A pipette's pull-out knob must stay in during work and come out by hand. This bush holds it, and also ends the blow-out stroke. It stands on the floor of a 12.5 mm bore; heights count from that floor.

- A 5.94 mm push rod passes up through it to 13.5 mm and moves down 13.5 mm.
- The knob's 5.5 mm tail stands on the rod. Its O-ring, 6.46 mm outside with a 1.78 mm cord, rests centred at 15.75 mm. It must run free below that height and be caught above it.
- A spring, 12 mm outside with 1 mm wire, stands on the bush: 12 N at rest, 17 N after 3 mm.
- A stop sleeve with an 8.5 mm bore has its underside at 12.8 mm. It must land on the bush after 3 mm, with up to 30 N.
- A clip on the tail comes down to 22.3 mm.
- Greased; steamed at 121 °C.
- Yearly need: 20,000.

One small round part has to guide, catch and stop, so its diameters must run true. I turn it from 6061-T6 and anodise it against wear. Outside and throat come from one chucking.

The lower bore is 7.1 mm, which leaves the O-ring 0.32 mm each side and so adds no drag to the stroke. A 60 degree cone leads up to a 5.6 mm throat, which guides the 5.5 mm tail. A pull wedges the ring under the cone and lifts the whole bush against the spring, so the bush stays down below 12 N. After 3 mm the bush meets the sleeve and the ring has to squeeze through. The throat's upper mouth opens to 6.8 mm to let the ring back in.

The spring sits on a 12.3 mm flange around a 9.6 mm body. That body ends at 9.8 mm, exactly 3 mm under the sleeve. The landing ring of 15.6 mm² carries 30 N at 1.9 MPa.

The part in OpenSCAD (millimetres):

```openscad
// Catch bush. Its throat guides the knob and holds it by its O-ring, which runs free below. The blow-out spring stands on its flange, and so cushions a knob that snaps back.

$fn = 96;
eps = 0.01;

SPOT = tan(30);
RUN = 0.06;  // play of machined running fits
BLOW_OUT = 3;
TIP_SEAT = 7;
TIP_L = 50;
CONE_Z = TIP_L - TIP_SEAT;  // lower end of the cone that carries the pipette's tip, not of the cone in this bush; the pipette's heights count from it
BARREL_TOP = CONE_Z + 177;
SPRING_FLOOR_Z = CONE_Z + 158;
RETAINER_L = 5;
STOP_FLANGE_D = 12.3;
STOP_FLANGE_T = 1.2;
STOP_HOLE_D = 8.5;
ROD_TOP = CONE_Z + 171.5;
KNOB_RING_Z = 2.25;
STOP_Z = BARREL_TOP - RETAINER_L - STOP_FLANGE_T;
CATCH_D = 9.6;
CATCH_L = 21.7;
CATCH_FLANGE_T = 1;
CATCH_BORE = 7.1;
THROAT_D = 5.6;
THROAT_MOUTH_D = 6.8;
THROAT_Z = ROD_TOP + KNOB_RING_Z + 1 - SPRING_FLOOR_Z;
CATCH_SHOULDER = STOP_Z - BLOW_OUT - SPRING_FLOOR_Z;

module body() {
    cylinder(d = STOP_FLANGE_D, h = CATCH_FLANGE_T);
    cylinder(d = CATCH_D, h = CATCH_SHOULDER);
    cylinder(d = STOP_HOLE_D - RUN, h = CATCH_L);
}

// Bore, throat and countersunk mouth, as one outline of (radius, z)
module bore() {
    cone = THROAT_Z - (CATCH_BORE - THROAT_D) / 2 / SPOT;
    mouth = CATCH_L - (THROAT_MOUTH_D - THROAT_D) / 2 / SPOT;
    rotate_extrude()
        polygon([
            [0, -eps],
            [CATCH_BORE / 2, -eps],
            [CATCH_BORE / 2, cone],
            [THROAT_D / 2, THROAT_Z],
            [THROAT_D / 2, mouth],
            [THROAT_MOUTH_D / 2, CATCH_L],
            [THROAT_MOUTH_D / 2, CATCH_L + eps],
            [0, CATCH_L + eps]
        ]);
}

difference() {
    body();
    bore();
}
```
